Needed: 1,000 a year of the part that carries a motor shaft's front bearing and centres it on a gear. Heights in mm from the shoulder of the aluminium housing on which it rests, forward positive.

- Housing bore 71.
- Ball bearing 30 x 37 x 4, rear face at -1.3, pushed rearward with 250 N.
- The push comes from a flat spring ring, 49.6 outside, 34.8 inside, 0.8 thick. It lies on the bearing's front and needs 0.6 of free depth behind it.
- Steel gear ring: rear face at 2.0, with a recess 54 across whose floor is at 3.3. The bearing must sit within about 0.01 of this ring's axis, also 65 K warmer.
- Motor winding behind: inner radius 20.2, up to -0.4. The motor's iron ends at -2.4.
- Ten M3 screws of 2.8 kN pass at radius 32.6: 0, ±10.5, 180, 180±10.5, 90±8, 270±8°. Two 3 mm pins pass at 90° and 270°.

The gear ring must centre this plate, so the closest fit belongs there; the rim has 0.02 mm of play in the housing bore. A raised pilot of 53.99 mm enters the 54 mm recess with 0.01 mm of play. It stops 0.1 short of the floor, so the ring seats on its flat face. I turn the pilot and the 37 mm bearing seat in one chucking, which keeps them concentric.

The plate is 7075-T6. At 65 K warmer its pilot tightens in the steel recess by about 0.04 mm, but the bearing's seat opens by 0.03 mm; whether the 250 N push then keeps the bearing centred is to be tested.

The bearing sits in a boss 39.4 mm across, which fits inside the winding with 0.5 mm to spare, and a 0.7 mm lip takes the 250 N. The seat ends 0.6 below the bearing's front, inside a 50 mm opening, which gives the spring ring room to bend.

CAD program (build123d, mm):

```python
"""Bearing plate."""

from math import cos, radians, sin
from build123d import *

Z_TOP = 72.5
EDGE = 0.3
LEAD_IN = 0.5
FLOAT = 0.02
CLOSE = 0.01
CLEAR = {2: 2.4, 2.5: 2.7, 3: 3.4}
QUARTERS = (0, 90, 180, 270)
GEAR_SEAT_D = 71
TIE_R = 32.6
TIE_M = 3
PAD_TIES = (-10.5, 0, 10.5)
LAND_TIES = (-8, 8)
TIE_ANGLES = [a + s for a in QUARTERS for s in (LAND_TIES if a % 180 else PAD_TIES)]
TIE_DOWEL = (3, 14)
TIE_DOWEL_ANGLES = (90, 270)
FRONT_BEARING = (30, 37, 4)
Z_FRONT_BEARING = 36.8
Z_PLATE = 38.1
PLATE_T = 2
PLATE_BOSS_D = 39.4
PLATE_LIP_D = 34.8
PLATE_LIP_T = 0.7
RETAINER_SEAT_D = 50
RETAINER_ROOM = 0.6
Z_RETAINER = Z_FRONT_BEARING + FRONT_BEARING[2]
SPLINE_PILOT_D = 54
SPLINE_PILOT_H = 1.2


def polar(r, angle, *z):
    return (r * cos(radians(angle)), r * sin(radians(angle)), *z)


def around(r, angles, z=0):
    return [polar(r, a, z) for a in angles]


def section(*points):
    """Half section through (radius, height); a third figure breaks that corner, a negative one rounds it."""
    with BuildSketch(Plane.XZ) as half:
        Polygon(*[p[:2] for p in points], align=None)
        for r, z, size in [p for p in points if len(p) == 3]:
            corner = half.vertices().sort_by_distance((r, z, 0))[0]
            chamfer(corner, size) if size > 0 else fillet(corner, -size)
    return half.sketch


def through_holes(*patterns):
    """Cutters for circles of holes through a flat piece: radius, angles, diameter."""
    with BuildPart() as holes:
        for r, angles, d in patterns:
            with Locations(*around(r, angles)):
                Cylinder(d / 2, Z_TOP)
    return holes.part


def tie_holes():
    return through_holes((TIE_R, TIE_ANGLES, CLEAR[TIE_M]), (TIE_R, TIE_DOWEL_ANGLES, TIE_DOWEL[0] + FLOAT))


def bearing_plate_section():
    z = lambda height: height - Z_PLATE
    seat, pilot, rim, floor, room = FRONT_BEARING[1] / 2, (SPLINE_PILOT_D - CLOSE) / 2, (GEAR_SEAT_D - FLOAT) / 2, z(Z_FRONT_BEARING), z(Z_RETAINER - RETAINER_ROOM)
    retainer, top = RETAINER_SEAT_D / 2, PLATE_T + SPLINE_PILOT_H
    return section((PLATE_LIP_D / 2, floor - PLATE_LIP_T), (PLATE_BOSS_D / 2, floor - PLATE_LIP_T, 0.2), (PLATE_BOSS_D / 2, 0), (rim, 0, LEAD_IN), (rim, PLATE_T, 0.2),
                   (pilot, PLATE_T), (pilot, top, 0.2), (retainer, top, 0.2), (retainer, room), (seat, room, EDGE), (seat, floor), (PLATE_LIP_D / 2, floor))


with BuildPart() as plate:
    revolve(bearing_plate_section(), Axis.Z)
    add(tie_holes(), mode=Mode.SUBTRACT)

result = plate.part
```
